This is the last link of a walking robot's leg. It carries the knee servo and ends in the foot.

From the knee axis, the foot's tip is 47 mm away. The servo's case, 22.7 × 12.2 mm, passes through the part, with its shaft on the knee axis and 5.9 mm from the end nearest the foot. Its tabs rest on one face. They take 2 mm tapping screws, one 8.45 mm toward the foot and one 19.35 mm the other way.

The servo turns with the shin. Everything behind the knee must stay within 31 mm of the axis, or it will hit the next servo up the leg.

The floor pushes on the tip with 2.1 N, at any angle up to a level shin. Tables and indoor floors; 6,000 a year.

Servo mount and foot can share one plane, so the shin is a single plate of 3 mm acrylic, cut by laser.

The head is 17 mm wide around a 23.2 × 12.7 mm window. That gives the case 0.25 mm of play a side and leaves rails of 2.15 mm. Two 1.6 mm pilots are drilled afterwards, and the tab screws cut their own thread in them.

Behind the knee the head runs to 25.5 mm with 5 mm corner radii. It sweeps a radius of 25.8 mm, inside the 31 mm allowed.

Toward the foot the outline curves down to a spike 3.5 mm wide, starting 24 mm from the knee. The worst case is a level shin: 2.1 × 23 = 48 N mm at the spike's root, over 3 × 3.5² / 6 = 6.1 mm³, is 7.9 MPa. That stays under the 10 MPa or so where acrylic crazes in time. The tip has 1 mm corners. It is bare acrylic, so its grip on smooth tables needs testing.

CAD program (CadQuery, mm):

```python
"""Shin."""

import cadquery as cq

SHEET = 3
CORNER = 1
INNER_CORNER = 0.5
WINDOW_PLAY = 0.25
SMALL_PILOT = 1.6
CASE_L = 22.7
CASE_W = 12.2
CASE_NOSE = 5.9
CASE_MID = CASE_L / 2 - CASE_NOSE
TAB_PITCH = 27.8
TAB_HOLES = [(CASE_MID - TAB_PITCH / 2, 0), (CASE_MID + TAB_PITCH / 2, 0)]
WINDOW_L, WINDOW_W = CASE_L + 2 * WINDOW_PLAY, CASE_W + 2 * WINDOW_PLAY
SHIN = 47
SHIN_W, SPIKE_W = 17, 3.5
SHIN_HEAD, SHIN_HEAD_R = 25.5, 5
SHIN_SHOULDER, SPIKE_FROM = 9, 24


def shin_pilots():
    return [(-x, y) for x, y in TAB_HOLES]


plate = (
    cq.Workplane("XY")
    .moveTo(SHIN, 0)
    .lineTo(SHIN, SPIKE_W / 2)
    .lineTo(SPIKE_FROM, SPIKE_W / 2)
    .tangentArcPoint((SHIN_SHOULDER, SHIN_W / 2), relative=False)
    .lineTo(-SHIN_HEAD, SHIN_W / 2)
    .lineTo(-SHIN_HEAD, 0)
    .close()
    .extrude(SHEET)
    .mirror("XZ", union=True)
)
plate = plate.edges("|Z and <X").fillet(SHIN_HEAD_R)
plate = plate.edges("|Z and >X").fillet(CORNER)
plate = (
    plate.edges("|Z")
    .edges(
        cq.selectors.BoxSelector(
            (SHIN_SHOULDER - CORNER, -SHIN_W, -SHEET),
            (SHIN_SHOULDER + CORNER, SHIN_W, 2 * SHEET),
        )
    )
    .fillet(SHEET)
)

window = (
    cq.Workplane("XY")
    .center(-CASE_MID, 0)
    .rect(WINDOW_L, WINDOW_W)
    .extrude(SHEET)
    .edges("|Z")
    .fillet(INNER_CORNER)
)

result = (
    plate.cut(window)
    .faces(">Z")
    .workplane(origin=(0, 0, 0))
    .pushPoints(shin_pilots())
    .hole(SMALL_PILOT)
)
```
